What closes the rear of a small air cylinder, at up to 0.6 MPa, is this cap, 1,500 of them a year. Measured inwards from the cylinder's mounting face, a 34 × 1.5 circlip supports it at 3.5 mm, the 34 mm bore is smooth for a seal only from 4.8 to 7.7 mm, and a step at 7.7 with a 33 mm opening stops it from going further in. The piston comes back to 8 mm, the 8.9 mm head of its central bolt to 6.7 mm, and the cap must go in by hand with a 31 × 1.5 O-ring and let the circlip always seat.

Between circlip and step there are 4.2 mm. The cap is 4 mm thick, so 0.2 mm of end play lets the circlip seat every time. Its rim is 33.9 mm across, for an easy push fit.

The O-ring groove starts 1.35 mm from the outer face, at 4.85 mm in the cylinder, just where the smooth bore begins. It is 1.85 mm wide and leaves 1.2 mm for the 1.5 mm cord.

A pocket 11 mm across and 1.6 deep clears the bolt head by at least 0.6 mm and leaves a 2.4 mm floor. Even if the whole cap were that thin, 0.6 MPa would bend it with 1.24 × 0.6 × (17/2.4)² = 37 MPa, so aluminium 6061-T6 is ample. Everything is round, and the cap is turned from bar and hard anodised.

The part in build123d (millimetres):

```python
"""Cap. z = 0 is its outer face, 3.5 mm inside the cylinder's mounting face; z runs into the cylinder."""

from build123d import *

BREAK = 0.3
RECESS_D = 34
CAP_T, CAP_PLAY, CAP_POCKET_D, CAP_POCKET_DEPTH = 4, 0.1, 11, 1.6
CAP_GLAND_Z, CAP_BREAK = 1.35, 0.2  # the O-ring seals in the smooth part of the bore; the inner edge bears on the step
GLAND_DEPTH = 1.2
GLAND_W = 1.85


def half_section(*points):
    """A section to revolve about z, from (radius, z) corners."""
    with BuildSketch(Plane.XZ) as section:
        with BuildLine():
            Polyline(*points, close=True)
        make_face()
    return section.sketch


rim, gland, gland_top = (RECESS_D - CAP_PLAY) / 2, RECESS_D / 2 - GLAND_DEPTH, CAP_GLAND_Z + GLAND_W
with BuildPart() as cap:
    revolve(half_section((0, 0), (rim - BREAK, 0), (rim, BREAK), (rim, CAP_GLAND_Z), (gland, CAP_GLAND_Z), (gland, gland_top),
                         (rim, gland_top), (rim, CAP_T - CAP_BREAK), (rim - CAP_BREAK, CAP_T), (0, CAP_T)), Axis.Z)
    # Room for the head of the piston bolt
    with Locations((0, 0, CAP_T)):
        Hole(CAP_POCKET_D / 2, CAP_POCKET_DEPTH)

result = cap.part
```
